Two roller switches stop a telescopic column at the ends of its stroke. They ride on the upper stage; this part stays with the middle stage and trips them. Datum: the spindle's axis on the middle plate's top, z up.

- Fixing: two M5 screws at (±13.4, −13.4) in a nut flange whose top is at z 480. A 22 mm round nut stands on the flange, on the axis.
- A slot of 4.5 × 14 mm in the 6 mm plate, centred at (73.8, −14.5), can steady the lower end.
- The 4.8 mm rollers travel at x 73.8. Free, they reach y −7.5; they must be pressed to about −3.75, and the levers end at −3.2.
- At the hard stops one roller is at z 464.5, arriving from above, the other at 461.3, from below. Between the ends neither may be touched.
- The pressing depth must be adjustable. 150 a year.

Both rollers finish within 3.2 mm of each other in height, so one bump can serve both. The forces are only those of the switch levers, so a 3 mm strip of mild steel is enough, cut by laser, folded once and zinc-plated.

The upright is 12 mm wide and passes the free rollers with 1 mm to spare. The bump rises 4.75 mm with 30° ramps. Its 4 mm flat lies from z 460.9 to 464.9, so each roller rests 0.4 mm onto it at its hard stop.

The fold turns the top into an arm with an ear under the two M5 screws. The ear is cut out round the 22 mm nut with 1 mm of clearance. Its slots are 7 mm long, so the 5 mm screws allow 1 mm of adjustment toward the rollers or away from them. Toward them no more than 0.5 mm of it may be used: as drawn, the bump's flat is at y −3.75, and 0.55 mm further on the levers are at their end and would be crushed. The lower end stands 5 mm deep in the plate's slot, so it can't swing away.

The model, in FreeCAD:

```python
"""Trip rod. Stands in a slot of the middle plate; its bump presses an end switch at each end of the stroke.
The origin is the middle of its lower end, at (73.8, -14.5, -5) from the brief's datum. Here x points up, y toward the spindle (the brief's -x) and z away from the rollers (the brief's -y)."""

import math
import FreeCAD as App
import Part
from FreeCAD import Vector

SIDES = (-1, 1)
CLEARANCE = {3: 3.4, 4: 4.5, 5: 5.5, 6: 6.6, 8: 9, 10: 11}
STROKE = 711
OVERRUN = 7
TRAVEL = STROKE + 2 * OVERRUN
STAGE_L = 560
RIM_T = 6
END_GAP = 2  # between the middle rim and the upper stage's end, when closed
SPINDLE = (-34, 18)
CARRIER_L = 470
ROD = 16
ROD_X = 24
NUT_FLANGE = 10
NUT_CIRCLE = 38
CARRIER_SCREW = NUT_CIRCLE / 2 * math.cos(math.radians(45))
SAFETY_D = 22
BOARD_T = 1.6
SWITCH_BOARD_DROP = 75
STANDOFF = 3
BUMP_L, BUMP_H, BUMP_LAP, RAMP = 4, 4.75, 0.4, 30  # BUMP_LAP: how far a roller is on the bump at the hard stop
SWITCHES = [22, 22 + TRAVEL / 2 + BUMP_L - 2 * BUMP_LAP]
SWITCH_T = 6.4
LEVER_PIVOT = (-8, -1)
LEVER_L = 14.5
TRIP_Y, TRIP_T, TRIP_W, TRIP_R, TRIP_FOOT, TRIP_ARM, TRIP_EAR, TRIP_SET = 3.5, 3, 12, 3, 5, 48, 40, 1.5
TRIP_X = ROD_X + ROD / 2 + STANDOFF + BOARD_T + SWITCH_T / 2
BUMP_Z = END_GAP + RIM_T + STAGE_L - SWITCH_BOARD_DROP - SWITCHES[0] - LEVER_PIVOT[0] - LEVER_L + BUMP_LAP - BUMP_L / 2

# the middle of the strip: where its bend is centred and where its arm ends
bend = Vector(TRIP_FOOT + CARRIER_L + NUT_FLANGE - TRIP_R, TRIP_R + TRIP_T / 2, 0)
end = bend + Vector(TRIP_R + TRIP_T / 2, TRIP_ARM, 0)


def trip_strip():
    """The bent strip, drawn in its edge view."""
    z = -TRIP_W / 2
    inner, outer = TRIP_R, TRIP_R + TRIP_T
    c = math.cos(math.radians(45))

    def point(x, y):
        return Vector(x, y, z)

    a = point(0, -TRIP_T / 2)
    b = point(bend.x, bend.y - outer)
    b_mid = point(bend.x + outer * c, bend.y - outer * c)
    d = point(bend.x + outer, bend.y)
    e = point(bend.x + outer, end.y)
    f = point(bend.x + inner, end.y)
    g = point(bend.x + inner, bend.y)
    g_mid = point(bend.x + inner * c, bend.y - inner * c)
    h = point(bend.x, bend.y - inner)
    i = point(0, TRIP_T / 2)
    section = Part.Wire([
        Part.LineSegment(a, b).toShape(),
        Part.Arc(b, b_mid, d).toShape(),
        Part.LineSegment(d, e).toShape(),
        Part.LineSegment(e, f).toShape(),
        Part.LineSegment(f, g).toShape(),
        Part.Arc(g, g_mid, h).toShape(),
        Part.LineSegment(h, i).toShape(),
        Part.LineSegment(i, a).toShape(),
    ])
    return Part.Face(section).extrude(Vector(0, 0, TRIP_W))


def trip_bump():
    middle, run = TRIP_FOOT + BUMP_Z, BUMP_L / 2 + BUMP_H / math.tan(math.radians(RAMP))
    corners = [(-run, 0), (run, 0), (BUMP_L / 2, BUMP_H), (-BUMP_L / 2, BUMP_H), (-run, 0)]
    bump = Part.makePolygon([Vector(middle + x, -TRIP_T / 2, -TRIP_W / 2 - h) for x, h in corners])
    return Part.Face(bump).extrude(Vector(0, TRIP_T, 0))


def set_slot(x, y, z):
    """A slot along z, centred on y and z, cut from x through the ear."""
    r, half = CLEARANCE[5] / 2, TRIP_SET / 2
    a, b = Vector(x, y - r, z - half), Vector(x, y + r, z - half)
    c, d = Vector(x, y + r, z + half), Vector(x, y - r, z + half)
    slot = Part.Wire([
        Part.Arc(a, Vector(x, y, z - half - r), b).toShape(),
        Part.LineSegment(b, c).toShape(),
        Part.Arc(c, Vector(x, y, z + half + r), d).toShape(),
        Part.LineSegment(d, a).toShape(),
    ])
    return Part.Face(slot).extrude(Vector(TRIP_T + 2, 0, 0))


def trip_ear():
    """Lies under two screws of the spindle nut; its slots set how far the bump presses the rollers."""
    x, y = TRIP_X - TRIP_R - TRIP_T / 2 - TRIP_ARM - SPINDLE[0], SPINDLE[1] - TRIP_Y
    low = end.x - TRIP_T / 2
    ear = Part.makeBox(TRIP_T, TRIP_EAR, TRIP_W + 2, Vector(low, end.y, -TRIP_W / 2 - 2))
    ear = ear.cut(Part.makeCylinder(SAFETY_D / 2 + 1, TRIP_T + 2, Vector(low - 1, end.y + x, -y), Vector(1, 0, 0)))
    for s in SIDES:
        ear = ear.cut(set_slot(low - 1, end.y + x + s * CARRIER_SCREW, CARRIER_SCREW - y))
    return ear


rod = trip_strip().multiFuse([trip_bump(), trip_ear()]).removeSplitter()

result = rod
Part.show(result)
```
